A motor's signal connector must reach the customer with clean contacts and an undamaged thread, after parcel transport and perhaps a year on a shelf. Design what protects it until the cable is fitted.

The connector stands upright. Its outside thread is 31.7 mm in diameter and runs 16.3 mm down from the rim, which is the datum. The square flange below starts 18.7 mm under the rim. The tops of its four screw heads lie 15 mm under the rim, 2 mm out from the thread; nothing else stands above or close beside it.

The customer removes the part by hand, without a tool, at a pull of about 20 N. It must not drop off when the parcel is handled. It is thrown away or kept for storage; 6,000 a year.

Something that is used once should push on, so there is no thread to mould or unscrew. I choose LDPE, which is soft enough to stretch over the connector and to be stripped off its core.

The bore clears the thread by 0.05 mm at the top and widens slightly downward. Grip comes from one bead near the mouth, 0.15 mm smaller in radius than the thread. That stretches the skirt by about 1 %, a light hold aimed at 20 N and still to be tested.

The skirt is 1.1 mm thick at its root, thins to about 0.8 mm and reaches 13.9 mm down, over most of the thread and clear of the flange. The top is also 1.1 mm thick. Its edge stands about 2 mm out beyond the skirt, as a lip for the fingers.

The model, in FreeCAD:

```python
"""Encoder cap."""

from math import radians, sin, tan

import FreeCAD as App
import Part
from FreeCAD import Vector

DRAFT = 1.5
SIGNAL = dict(z=177.5, seat=61, top=83, flange=38, holes=29.4, thread=31.7, barrel=28, pin=1.6, rings=((9.3, 12, 15), (4, 5, 90)))
CAP_H, CAP_WALL, CAP_RIM, CAP_DIMPLE_D = 15, 1.1, 3.2, 2
CAP_RELIEF, CAP_GRIP, CAP_BEAD = 0.05, 0.15, 1.5  # the bore clears the thread, and a bead near the mouth grips it


def lean(depth, angle=DRAFT):
    return depth * tan(radians(angle))


def half_section(points):
    """A closed outline of (radius, z) or (radius, z, rounding), to revolve about z."""
    vertices = [Vector(point[0], 0, point[1]) for point in points]
    corners = []
    for i, point in enumerate(points):
        corner = vertices[i]
        if len(point) == 2:
            corners.append([corner])
            continue
        rounding = point[2]
        back = (vertices[i - 1] - corner).normalize()
        ahead = (vertices[(i + 1) % len(vertices)] - corner).normalize()
        half = back.getAngle(ahead) / 2
        inward = (back + ahead).normalize()
        corners.append([corner + back * (rounding / tan(half)),
                        corner + inward * (rounding / sin(half) - rounding),
                        corner + ahead * (rounding / tan(half))])
    edges = []
    for i, corner in enumerate(corners):
        edges.append(Part.LineSegment(corners[i - 1][-1], corner[0]).toShape())
        if len(corner) == 3:
            edges.append(Part.Arc(*corner).toShape())
    return Part.Face(Part.Wire(edges))


shell = SIGNAL

r, mouth = shell["thread"] / 2, CAP_WALL - CAP_H
taper, bore, bead = lean(CAP_H, 0.6), r + CAP_RELIEF, mouth + CAP_BEAD
skirt = bore + CAP_WALL
section = half_section([(0, 0), (bore, 0, 0.3), (bore + taper, bead + CAP_BEAD), (r - CAP_GRIP, bead), (bore + 0.1, mouth),
                        (skirt - taper, mouth), (skirt, 0, 0.3), (r + CAP_RIM, 0), (r + CAP_RIM - 0.1, CAP_WALL),
                        (CAP_DIMPLE_D / 2, CAP_WALL, 0.4), (CAP_DIMPLE_D / 4, CAP_WALL - 0.2), (0, CAP_WALL - 0.2)])
part = section.revolve(Vector(0, 0, 0), Vector(0, 0, 1), 360)

result = part
Part.show(result)
```
